Two aluminium sheet ribs, only 1.5 mm thick, carry the tilt shafts of a drone. Each shaft bearing is wider than the sheet, and this piece has to hold it there.

- Rib: a 24 mm hole. Count positions outboard from the rib's inboard face.
- Bearing 6801: 12 x 21 x 5 mm, with its inboard face at -1.5 mm. Its inner ring is 14.9 mm across and must turn freely.
- A pulley hub, 14.5 mm at its nose, runs 0.05 mm from the inner ring on the inboard side and can push the bearing outboard.
- The belt puts up to 300 N of radial load on each bearing.
- The outer ring must not creep as the shaft swings back and forth.
- Output: 80 a year.

Pressed straight into the rib, the bearing would rest on 1.5 mm of its 5 mm width and could tip. A turned 6061 ring supports the full width and passes the load to the sheet: 300/(24 x 1.5) = 8 MPa.

The seat is 20.985 mm for a 21 mm ring, a light press fit that stops creep. The seat and the outside are turned in one chucking, so the bearing sits true to the rib's hole. The wall between them is 1.5 mm.

Outward push is taken by shoulders rather than glue. A lip, 1 mm thick with an 18.5 mm hole, stops the outer ring and stays well clear of the inner one. A flange of 27 x 1.5 mm stops the housing on the rib's inboard face, and also sets the bearing's position at -1.5 mm.

The body is 23.97 mm, which leaves a thin film for the adhesive. A 0.3 mm lead-in starts the bearing straight.

The part in CadQuery (millimetres):

```python
"""Bearing housing. z runs outboard from the flange's inboard face, so the rib's inboard face is at z = 1.5."""

import cadquery as cq

LEAD_IN = 0.3
SHAFT_BEARING = (12, 21, 5)
BEARING_PRESS = 0.015
HOUSING_D, HOUSING_FLANGE_D, HOUSING_FLANGE_T, HOUSING_LIP_D, HOUSING_LIP_T = 24, 27, 1.5, 18.5, 1


def turned(points):
    """A round piece from the (diameter, z) points of its half section."""
    return cq.Workplane("XZ").polyline([(d / 2, z) for d, z in points]).close().revolve(360, (0, 0), (0, 1))


HOUSING_BODY_D, HOUSING_SEAT_D, HOUSING_L = HOUSING_D - 0.03, SHAFT_BEARING[1] - BEARING_PRESS, SHAFT_BEARING[2] + HOUSING_LIP_T

body, outside, width, end = HOUSING_BODY_D, HOUSING_SEAT_D, SHAFT_BEARING[2], HOUSING_L
housing = turned([(outside + 2 * LEAD_IN, 0), (HOUSING_FLANGE_D, 0), (HOUSING_FLANGE_D, HOUSING_FLANGE_T), (body, HOUSING_FLANGE_T), (body, end - LEAD_IN), (body - 2 * LEAD_IN, end),
                  (HOUSING_LIP_D, end), (HOUSING_LIP_D, width), (outside, width), (outside, LEAD_IN)])

result = housing
```
